This is the front cover of a benchtop centrifuge. It carries the operating panel and must come off for service of the electronics behind it. Sizes: x from the centre, y forward of the spin axis, z above the bench.

The steel shell's front face is at y 205. It has keyholes for 5 mm shoulders, which sit at (±168.5, z 55) and (±168.5, z 245) when fitted and enter 9 lower. Above z 258 the shell goes on as an upstand 1.5 thick, between cover and lid. It leans forward by 12°, with its front face at y 204.7 where it passes z 258. It reaches z 287 within x ±151, and z 301 from there out to x ±175.5. The base's underside is at z 17 and has M5 threads at x ±45, y 193.

The panel is 296 × 76 and 1.8 thick. The centre of its back lies at y 259.3, z 251.1, and it leans back by 28°. A board of 276 × 56 hangs behind it.

The lid's front face starts at y 201, z 258 and leans forward by 12°. Its grip reaches y 238 over x ±148.5, down to z 294. Stay within x ±185, y 320 and z 10 to 310. Expect ethanol wipes and 3,000 sets a year.

A curved front with a sunk panel, wanted 3,000 times a year, pays for an injection mould. PC-ABS V0 resists flame near the electronics. Walls are 3 mm, and the sides have 1.5 degrees of draft toward the front.

Four bosses take shoulder screws that slide up into the shell's keyholes. A tab 120 wide and 3 thick reaches back to y 185, under the base. Two screws there hold the cover up, so it can't drop to the keyholes' wide ends. Take them out, and it comes off from the front.

The panel lies in a recess 4 deep and about 302 wide, so its sides and lower edge are protected. The opening behind it is 284 wide and leaves a land of about 6 mm all round for bonding. Between the cheeks the top drops to about z 288, which leaves 5 to 6 mm under the lid's grip. The rear edge is cut at the lid's 12 degrees, so the gap stays an even 4 mm. The shell's upstand stands in it, about 0.25 mm behind the cover, and leaves the lid 2.2 mm.

The model, in FreeCAD:

```python
"""Fascia."""

import math

import FreeCAD as App
import Part
from FreeCAD import Vector

SIDES = (-1, 1)
PILOT = 3.3  # for 4.2 tapping screws


def slope(angle):
    return math.tan(math.radians(angle))


def mirrored(points):
    return [(s * x, y) for x, y in points for s in SIDES]


FOOT_H = 17
HALF_W = 180
FRONT = 205
DECK = 258
RAKE = 12  # of the joint between lid and fascia
FASCIA_STUDS = mirrored([(168.5, 55), (168.5, 245)])
FASCIA_SCREWS, TAB_W, TAB_L = mirrored([(45, 193)]), 120, 20
LID_W = 370
WALL = 3
DRAFT = 1.5
CHIN, NOSE, CONSOLE_TILT, CHEEK_TOP, BROW = (261, 21), (291, 200), 28, 304, 288
RECESS_W = 300
RECESS_D = 4
CONSOLE_UP = 60
CONSOLE_H = 76
FASCIA_SEAM = [(-190, 174), (-170, 174), (-150, 158), (150, 158), (170, 174), (190, 174)]
CONSOLE = App.Placement(Vector(0, *NOSE), App.Rotation(Vector(1, 0, 0), CONSOLE_TILT - 90) * App.Rotation(Vector(0, 0, 1), 180))
CONSOLE = CONSOLE * App.Placement(Vector(0, CONSOLE_UP, -RECESS_D), App.Rotation())
CONTROL_SIZE = (276, 56)

XY = App.Placement()
YZ = App.Placement(Vector(), App.Rotation(Vector(1, 1, 1), 120))
BACK = App.Placement(Vector(), App.Rotation(Vector(1, 0, 0), 90))  # seen from behind; its offsets run toward -y


def outline(points):
    """A face through corners (u, v) or (u, v, radius)."""
    corners = [Vector(p[0], p[1], 0) for p in points]
    bends = []  # start, middle and end of each corner
    for i, corner in enumerate(corners):
        if len(points[i]) == 3:
            r = points[i][2]
            before = (corners[i - 1] - corner).normalize()
            after = (corners[(i + 1) % len(corners)] - corner).normalize()
            half = before.getAngle(after) / 2
            inward = (before + after).normalize()
            reach = r / math.tan(half)
            bends.append((corner + before * reach, corner + inward * (r / math.sin(half) - r), corner + after * reach))
        else:
            bends.append((corner, None, corner))
    edges = []
    for i, (start, middle, end) in enumerate(bends):
        edges.append(Part.LineSegment(bends[i - 1][2], start).toShape())
        if middle is not None:
            edges.append(Part.Arc(start, middle, end).toShape())
    return Part.Face(Part.Wire(edges))


def both_sides(points):
    return outline([*points, *[(-p[0], *p[1:]) for p in reversed(points)]])


def prism(face, plane, start, end):
    solid = face.translated(Vector(0, 0, start)).extrude(Vector(0, 0, end - start))
    return solid.transformed(plane.toMatrix())


def loft(faces, depths):
    """A ruled solid between faces seen from behind, each at its own y."""
    wires = [face.OuterWire.translated(Vector(0, 0, -y)) for face, y in zip(faces, depths)]
    return Part.makeLoft(wires, True, True).transformed(BACK.toMatrix())


def fascia_body(inset=0):
    """The fascia filled solid, or the room inside it."""
    lean, rise, rear = slope(CONSOLE_TILT), slope(DRAFT), FRONT - 10
    side = outline([(rear, CHIN[1] - (CHIN[0] - rear) * rise), (*CHIN, 6), (*NOSE, 40),
                    (NOSE[0] - (CHEEK_TOP - NOSE[1]) * lean, CHEEK_TOP, 25), (rear, CHEEK_TOP + 40 * rise)])
    sill = CONSOLE.multVec(Vector(0, -CONSOLE_H / 2 - 1, 0))
    recess = outline([(rear - 9, BROW + 55 * rise), (sill.y - (BROW - sill.z) * lean, BROW, 4), (sill.y, sill.z),
                      (sill.y + 30, sill.z - 30 * slope(10)), (sill.y + 30, 330), (rear - 9, 330)])
    if inset:
        side = side.makeOffset2D(-inset)
        recess = recess.makeOffset2D(inset)
    half, notch = HALF_W - inset, RECESS_W / 2 + inset
    body = prism(side, YZ, -HALF_W, HALF_W)
    body = body.common(prism(both_sides([(half, FRONT), (half - 100 * rise, FRONT + 100)]), XY, 0, 330))
    edges = [e for e in body.Edges if abs(e.CenterOfMass.x) > half - 4 and e.CenterOfMass.y > FRONT + 1]
    body = body.makeFillet(max(4 - inset, 1), edges)
    opening = prism(recess, YZ, -HALF_W, HALF_W)
    opening = opening.common(prism(both_sides([(notch, FRONT), (notch + 100 * rise, FRONT + 100)]), XY, 0, 330))
    return body.cut(opening)


def fascia_skin():
    ends = [outline([(x, z + w) for x, z in FASCIA_SEAM] + [(x, z - w) for x, z in FASCIA_SEAM[::-1]]) for w in (0.3, 1.1)]
    seam = loft(ends, (FRONT, NOSE[0]))
    return fascia_body().cut(seam.cut(fascia_body(0.8)))


def fascia_tab():
    """It reaches under the base, where two screws hold the fascia up in its keyholes."""
    rise, rear, low = TAB_L * slope(0.6), FRONT - TAB_L, FOOT_H - WALL
    tab = prism(outline([(rear, low + rise), (FRONT, low), (FRONT + WALL, low + 0.05), (FRONT + WALL, CHIN[1]),
                         (FRONT, CHIN[1]), (FRONT, FOOT_H + 0.05), (rear, FOOT_H + 0.05 - rise)]), YZ, -TAB_W, TAB_W)
    tab = tab.common(prism(both_sides([(TAB_W / 2 - 1, rear, 4), (TAB_W / 2, FRONT), (TAB_W / 2 - 0.1, FRONT + WALL)]), XY, 0, 30))
    for x, y in FASCIA_SCREWS:
        slot = prism(both_sides([(3, rear), (2.75, y + 3, 2.5)]), XY, 0, 30)
        tab = tab.cut(slot.translated(Vector(x, 0, 0)))
    return tab


low, high = (CONSOLE.multVec(Vector(0, s * 31, 0)).z for s in SIDES)
web, slit = (prism(both_sides([(a / 2, 0), (b / 2, 80)]), YZ, *span) for a, b, span in ((1.2, 2.6, (2, 11)), (2.4, 1, (-6, 0))))
room, mid_wall = fascia_body(WALL), fascia_body(WALL / 2)

fascia = fascia_skin().cut(room)
fascia = fascia.fuse(fascia_tab()).removeSplitter()

# screw channels, tied to the sides and open inward
channel = Part.makeCone(4.2, 4.9, 80).fuse(web)
bore = Part.makeCone(PILOT / 2, PILOT / 2 - 0.7, 80).fuse(slit)
for x, z in FASCIA_STUDS:
    turn = App.Rotation(Vector(0, 1, 0), 0 if x > 0 else 180) * App.Rotation(Vector(1, 0, 0), -90)
    at = App.Placement(Vector(x, FRONT, z), turn).toMatrix()
    fascia = fascia.fuse(channel.transformed(at).common(mid_wall)).removeSplitter()
    fascia = fascia.cut(bore.transformed(at).common(room))

# the opening behind the console plate
half = CONTROL_SIZE[0] / 2 + 4
ends = [both_sides([(half - d, low - 1 + d, 3 - d), (half - d, high + 1 - d, 3 - d)]) for d in (0, 60 * slope(1))]
fascia = fascia.cut(loft(ends, (FRONT + 20, FRONT + 80)))

fascia = fascia.cut(prism(outline([(FRONT, DECK), (FRONT + 60 * slope(RAKE), DECK + 60), (FRONT, DECK + 60)]), YZ, -LID_W / 2, LID_W / 2))

result = fascia.removeSplitter()
Part.show(result)
```
